An action camera hangs on the chin of an underwater scooter by this piece. The camera has two round-ended tongues, 3 mm thick and 7.5 mm in radius, centred 3.1 mm either side of the middle, on an M5 screw across the scooter; the screw's axis is the datum. The piece sits in a pocket of the chin that is 18.9 mm wide and open in front and below. The pocket's side walls begin about 6 mm behind the axis at the roof, and 11 mm behind it at the axis's own height; ahead of them the piece may be wider. The pocket's roof is 8 mm above the axis and its back wall 14.5 mm behind it. The roof is 2.5 mm thick, with two 3.3 mm holes 5.8 mm either side of the middle and 10.8 mm behind the axis, reached from inside, for thread-forming screws of 2.9 x 9.5 mm. The camera weighs 0.2 kg; allow 10 N of drag, 40 mm from the axis. It works in salt water and sun, and 4,000 are made a year.

The camera's screw clamps thin fingers hard, so I choose glass-filled nylon, injection moulded. Three fingers, 3.06 mm wide at the axis, leave gaps of 3.14 mm for the 3 mm tongues. The root begins 7.8 mm behind the axis, so the tongues' 7.5 mm ends can swing.

A stainless M5 nut presses into a hexagon of 8.05 mm, between crush ribs 0.25 mm high on three alternate flats. The screw pulls it on to the pocket's floor, never out. An M5 nut may measure anything from 7.78 to 8.00 mm, and no plain hexagon suits them all: one of 7.85 mm would leave the smallest 0.07 mm loose, to drop out while the camera is off, and the largest would strain the boss round it by nearly 2%. The ribs' crowns stand 3.775 mm from the axis, so the smallest nut crushes each by 0.115 mm and the largest by 0.225 mm, and the flats stay clear of both.

The root is 18.4 mm wide, 6 mm deep and 15.5 mm high. Two thread-forming screws come down through the roof into it, out of sight. With the camera hanging down, 10 N acts 48 mm below the roof. Over half the root's depth that pulls each screw with about 80 N, which 7 mm of thread carries easily. A core between the two pilot holes keeps the root from becoming one thick lump.

The part in CadQuery (millimetres):

```python
"""Camera mount. Three fingers of the usual action camera mount, which point forward; the origin is on the axis of its M5 screw."""

import math
import cadquery as cq

SIDES = (-1, 1)
DOWNWARD = (0, 0, -1)
DRAFT = 1.0
PILOT_D = 2.3
SEAT = 2.0  # floor below the root's pilot holes and core
STEP_Z = 49
MOUNT_Z = 41
ROOT_FROM = 7.8
ROOT_T = 6
MOUNT_SCREW_X = 5.8
FINGER, FINGER_GAP, FINGER_R, MOUNT_HOLE_D = 3.0, 3.2, 7.5, 5.3  # action camera mount, with an M5 screw
ROOT_W = 3 * FINGER + 2 * FINGER_GAP + 3
NUT_AF, NUT_T, NUT_PLAY, NUT_RIB = 8, 4.7, 0.05, 0.25  # nut ISO 4032 M5, 7.78 to 8.00 across flats; crush ribs of that height hold it


def tan(degrees):
    return math.tan(math.radians(degrees))


def peg(tip, toward, d, length, draft=DRAFT):
    """A round boss, pin or hole, d across at its tip, that widens toward its root."""
    return cq.Solid.makeCone(d / 2, d / 2 + length * tan(draft), length, cq.Vector(tip), cq.Vector(toward))


def pilot(mouth, toward, depth, d=PILOT_D):
    """A cored hole for a thread-forming screw, d across at half its depth."""
    tip = cq.Vector(mouth) + cq.Vector(toward) * depth
    return peg(tip, cq.Vector(toward) * -1, d - depth * tan(0.7), depth, 0.7)


def pad(plane, width, length, radius, height, draft=DRAFT):
    """A rounded rectangle on a plane, raised along its normal; it narrows by the draft."""
    less = height * tan(draft)
    base = cq.Sketch().rect(width, length).vertices().fillet(radius)
    end = cq.Sketch().rect(width - 2 * less, length - 2 * less).vertices().fillet(max(radius - less, 0.3))
    return cq.Workplane(plane).placeSketch(base, end.moved(cq.Location((0, 0, height)))).loft(ruled=True)


def level(z, y=0, way=1):
    return cq.Plane(origin=(0, y, z), xDir=(1, 0, 0), normal=(0, 0, way))


def nut_pocket():
    """The mount's nut is pressed in here between three crush ribs; the camera's screw draws it on to the pocket's floor."""
    seat, flat = 1.5 * FINGER + FINGER_GAP, (NUT_AF + NUT_PLAY) / 2
    plane = cq.Workplane("YZ", origin=(seat, 0, 0))
    # half-round ribs in the middle of alternate flats
    ribs = plane.polarArray(flat, 30, 360, 3).circle(NUT_RIB).extrude(NUT_T)
    return (
        plane.polygon(6, 2 * flat / math.cos(math.radians(30)))
        .extrude(NUT_T)
        .cut(ribs)
        .union(cq.Workplane(obj=peg((-seat - 1, 0, 0), (1, 0, 0), MOUNT_HOLE_D - 0.1, 2 * seat + 2, 0.55)))
    )


top, pitch, middle = STEP_Z - MOUNT_Z, FINGER + FINGER_GAP, ROOT_FROM + ROOT_T / 2

# fingers and root are drafted up and down from the axis
outline = (
    cq.Workplane("YZ", origin=(-ROOT_W / 2, 0, 0))
    .moveTo(0, -FINGER_R)
    .lineTo(middle, -FINGER_R)
    .lineTo(middle, FINGER_R)
    .lineTo(0, FINGER_R)
    .threePointArc((-FINGER_R, 0), (0, -FINGER_R))
    .close()
    .extrude(ROOT_W)
)
upper, lower = (pad(level(0, way=way), FINGER + 0.06, 2 * ROOT_FROM + 4, 0.3, top, 0.55) for way in (1, -1))
finger = upper.union(lower).intersect(outline)
mount = finger.union(finger.translate((-pitch, 0, 0))).union(finger.translate((pitch, 0, 0)))
for way, height in ((-1, FINGER_R), (1, top)):
    mount = mount.union(pad(level(0, y=middle, way=way), ROOT_W, ROOT_T, 1, height, 0.6))

# the boss for the nut
boss = cq.Workplane("YZ", origin=(pitch, 0, 0)).circle(6.4).extrude(FINGER / 2 + 3.6, taper=DRAFT)
mount = mount.union(boss).cut(nut_pocket())

# in the mount's root: two pilot holes, and a core between them
depth = top + FINGER_R - SEAT
mount = mount.cut(pad(level(top, y=middle, way=-1), 5, 2.4, 1, depth, 0.6))
for side in SIDES:
    mount = mount.cut(cq.Workplane(obj=pilot((side * MOUNT_SCREW_X, middle, top), DOWNWARD, depth, PILOT_D - 0.1)))

result = mount
```
